A closet's clothes rod is too long to span from wall to wall without sagging, so it needs a support at mid-length. That support hangs from a timber under the shelf.

- The rod is a polished tube, 25 mm in diameter. It is pushed through from one end during assembly.
- The rod's axis is 45 mm below the timber's flat underside and at right angles to the timber's length.
- The timber is pine, 50 mm wide and 35 mm deep, and runs at least 45 mm past the rod's axis both ways.
- Downward load: 312 N with the rod full of clothes.
- Coat-hanger hooks must lift on and off close to the support on both sides.
- It is in view whenever the closet is open and should match the bright rod.
- One per closet, 20,000 a year.

I hang a closed ring from a slim stem under a screw plate, all in one zinc die casting, chromed to match the rod. The die's halves part along the rod's axis, so the ring's bore widens slightly toward both ends. At its narrowest it is 25.5 mm, and the rod slides through with 0.5 mm of play.

The ring is 31 mm outside and 22 mm wide. The 10 mm stem leaves the hooks room on both sides. A slide cores it from the top, which keeps its walls 2 to 3 mm thick, like the ring's.

The plate is 57 mm long and 6 mm thick and lies along the timber, with countersunk 4.5 mm holes 22 mm either side of the stem. Each screw takes 156 N, 17 mm from the stem's edge: 156 x 17 / (22 x 3² / 6) = 80 MPa in a 3 mm plate. Zinc carries that for a short while, but clothes hang for years, and under a lasting load it creeps at room temperature above some 20 MPa. A 3 mm plate would therefore slowly bow. I make it 6 mm, which gives 156 x 17 / (22 x 6² / 6) = 20 MPa.

CAD program (OpenSCAD, mm):

```openscad
// Rod hanger. The origin is in the middle of the ring, on the rod's axis, which runs along x; the timber's underside is at z = 45.

$fn = 96;
eps = 0.01;

CLEAR_4 = 4.5;
SINK_4 = 8.1;
BEAM_Z = 1575;
ROD_Z = 1530;
ROD_BORE = 25.5;
FLANGE_T = 6;  // a thinner plate would creep under the clothes' lasting load
RING_D = 31;
RING_W = 22;
STEM_D = 10;
HANGER_L = 58;  // 1 more than the plate's length
HANGER_SCREWS = [-22, 22];
HANGER_H = BEAM_Z - ROD_Z;
HANGER_HOLES = [for (y = HANGER_SCREWS) [0, y, HANGER_H - FLANGE_T]];

bored = true;

// Countersunk holes going up from their mouths, with the space below the heads cleared.
module drill(mouths, d, depth, countersink) {
    sink = (countersink - d) / 2;
    for (mouth = mouths)
        translate(mouth)
            rotate_extrude()
                polygon([
                    [0, -depth],
                    [countersink / 2, -depth],
                    [countersink / 2, 0],
                    [d / 2, sink],
                    [d / 2, depth + eps],
                    [0, depth + eps],
                ]);
}

// A round body along X, RING_W long, with its own radius at the middle and the ends.
// Its cones run on past both ends by "over".
module double_cone(r_middle, r_end, over = 0) {
    x_end = RING_W / 2 + over;
    r_over = r_middle + (r_end - r_middle) * x_end / (RING_W / 2);
    rotate([0, 90, 0])
        rotate_extrude()
            polygon([
                [0, -x_end],
                [r_over, -x_end],
                [r_middle, 0],
                [r_over, x_end],
                [0, x_end],
            ]);
}

module ring() {
    double_cone(RING_D / 2, RING_D / 2 - RING_W / 2 * tan(1.5));
}

module stem() {
    cylinder(d = STEM_D, h = HANGER_H);
}

// The flange's underside slopes up by 1 degree from the middle to both sides
module flange() {
    corner_r = RING_W / 2 - 2;
    flange_z = HANGER_H - FLANGE_T - 0.2;
    side_x = RING_W / 2 + eps;
    flange_side_z = flange_z + side_x * tan(1);
    intersection() {
        linear_extrude(HANGER_H)
            offset(r = corner_r)
                square([RING_W - 2 * corner_r, HANGER_L - 1 - 2 * corner_r], center = true);
        rotate([90, 0, 0])
            linear_extrude(HANGER_L, center = true)
                polygon([
                    [-side_x, HANGER_H + eps],
                    [-side_x, flange_side_z],
                    [0, flange_z],
                    [side_x, flange_side_z],
                    [side_x, HANGER_H + eps],
                ]);
    }
}

module rod_bore() {
    double_cone(ROD_BORE / 2, ROD_BORE / 2 + 0.35, over = eps);
}

// A cone that widens upwards, with a rounded edge at its bottom
module stem_bore() {
    r_bottom = 2;
    r_top = 2.9;
    fillet_r = 1;
    h = HANGER_H - RING_D / 2;
    slope = (r_top - r_bottom) / h;
    a = atan(slope);
    fillet_x = r_bottom + fillet_r * slope - fillet_r / cos(a);
    steps = 24;
    translate([0, 0, RING_D / 2])
        rotate_extrude()
            polygon(concat(
                [[0, 0]],
                [for (i = [0 : steps])
                    let (t = -90 + (90 - a) * i / steps)
                    [fillet_x + fillet_r * cos(t), fillet_r + fillet_r * sin(t)]],
                [[r_top + eps * slope, h + eps], [0, h + eps]]
            ));
}

module hanger() {
    difference() {
        union() {
            ring();
            stem();
            flange();
        }
        rod_bore();
        stem_bore();
        if (bored)
            drill(HANGER_HOLES, CLEAR_4, FLANGE_T, SINK_4);
    }
}

hanger();
```
